Turning a regulator's knob clockwise has to drive a nut down and so load the control spring. This part connects knob and nut. Sizes in mm, heights from the underside of the housing's roof, which takes the thrust.
- Roof: 3 thick, 10.3 bore; under it a hexagonal shaft, 16.3 across flats.
- Nut: M6x1 left-hand, 7 long, kept from turning. Its top starts at -2. It must travel 8 down, stop at both ends and never run off.
- Spring round the nut's lower end: 10.1 bore.
- Knob hub: 4 thick, 7.2 square hole, underside at +3. It slides up 2.5 and must still drive there, stopped by a DIN 6799 clip, size 4, 0.7 thick. A cap lies at +11.65.
- Spring thrust: 462 N while turning, 519 N at most. Hand torque under 1 Nm, greased, friction 0.12.
- Damp workshop air, 5 to 45 °C.
- 20,000 a year.

I cold-head this screw from C10C steel, because its steps suit upsetting and 20,000 a year would waste much bar on a 15 mm collar. Thread and clip groove are rolled, and zinc plating keeps off rust.

The collar, 15 mm wide and 2 mm thick, takes the thrust under the roof and stops the nut at the top. At 462 N it needs 0.12 x 462 N x 6.3 mm = 0.35 Nm. The M6 thread adds about 0.25 Nm, so the knob turns at 0.6 Nm.

Above the 10 mm journal stands a 7 mm square. It measures 9.9 mm over its corners, so it passes the roof's bore. It reaches 9.3 mm above the roof's underside and still drives the knob when that is up.

The lower stop can't be there before the nut is on. So the tip is riveted afterwards, to a head 8 mm wide and 1.2 mm thick, which clears the spring's bore by about 1 mm all round.

CAD program (FreeCAD, mm):

```python
"""Adjusting screw. The nut runs between the thrust collar and the tip, which is riveted over once the nut is on.

The roof's underside, from which the brief counts heights, lies at z = 52 (ROOF_Z) here; z points up in both.
"""

import math

import FreeCAD as App
import Part
from FreeCAD import Vector

RUNNING_PLAY = 0.3
ROOF_Z = 52
CROWN_Z = 55
HUB_Z = 59
LIFT = 2.5
ADJUSTER, DRIVE_AF, JOURNAL_D, THRUST_D, THRUST_T, PIN_D = (6, 1), 7, 10, 15, 2, 5  # left-hand thread, square drive; thread and collar are greased
NUT_T = 4.5
SPIGOT_H = 2.5
TURNS = 8
STOP_D = 8
STOP_T = 1.2
SCREW_CLIP, SCREW_LAND = (4, 9, 0.7), 1.2  # DIN 6799: groove, outside, thickness; shaft beyond the groove
NUT_Z = ROOF_Z - THRUST_T - NUT_T
NUT_TRAVEL = TURNS * ADJUSTER[1]


def turned(*outline):
    """Revolves corners (diameter, z) or, at right angles, (diameter, z, radius) about the z axis."""
    points = [Vector(d / 2, 0, z) for d, z, *_ in outline]
    corners = []
    for i, (d, z, *radius) in enumerate(outline):
        p = points[i]
        if radius:
            back = (points[i - 1] - p).normalize() * radius[0]
            ahead = (points[(i + 1) % len(points)] - p).normalize() * radius[0]
            corners.append((p + back, p + (back + ahead) * (1 - math.sqrt(0.5)), p + ahead))
        else:
            corners.append((p,))
    edges = []
    for i, corner in enumerate(corners):
        edges.append(Part.LineSegment(corners[i - 1][-1], corner[0]).toShape())
        if len(corner) == 3:
            edges.append(Part.Arc(*corner).toShape())
    section = Part.Face(Part.Wire(edges))
    return section.revolve(Vector(0, 0, 0), Vector(0, 0, 1), 360)


CLIP_Z, STOP_Z = HUB_Z + LIFT, NUT_Z - SPIGOT_H - NUT_TRAVEL
ADJUSTER_BLANK = ADJUSTER[0] - 0.65 * ADJUSTER[1]
DRIVE_Z, CLIP_GROOVE_W = (CROWN_Z - RUNNING_PLAY, CLIP_Z - 0.2), SCREW_CLIP[2] + 0.05
SCREW_TOP_Z, SCREW_TIP_Z = CLIP_Z + CLIP_GROOVE_W + SCREW_LAND, STOP_Z - STOP_T * (STOP_D / ADJUSTER[0]) ** 2
riveted = True

d, under = ADJUSTER[0], ROOF_Z - THRUST_T
tip = [(0, STOP_Z - STOP_T), (STOP_D, STOP_Z - STOP_T), (STOP_D, STOP_Z), (d, STOP_Z)] if riveted else [(0, SCREW_TIP_Z), (d, SCREW_TIP_Z)]
screw = turned(*tip, (d, under - ADJUSTER[1]), (ADJUSTER_BLANK, under - ADJUSTER[1]), (ADJUSTER_BLANK, under), (THRUST_D, under, 0.4), (THRUST_D, ROOF_Z, 0.4),
               (JOURNAL_D, ROOF_Z), (JOURNAL_D, DRIVE_Z[0]), (PIN_D, DRIVE_Z[0]), (PIN_D, SCREW_TOP_Z, 0.2), (0, SCREW_TOP_Z))
drive = Part.makeBox(DRIVE_AF, DRIVE_AF, DRIVE_Z[1] - DRIVE_Z[0], Vector(-DRIVE_AF / 2, -DRIVE_AF / 2, DRIVE_Z[0]))
screw = screw.fuse(drive).removeSplitter()
groove = turned((SCREW_CLIP[0], CLIP_Z), (THRUST_D, CLIP_Z), (THRUST_D, CLIP_Z + CLIP_GROOVE_W), (SCREW_CLIP[0], CLIP_Z + CLIP_GROOVE_W))
screw = screw.cut(groove)

result = screw
Part.show(result)
```
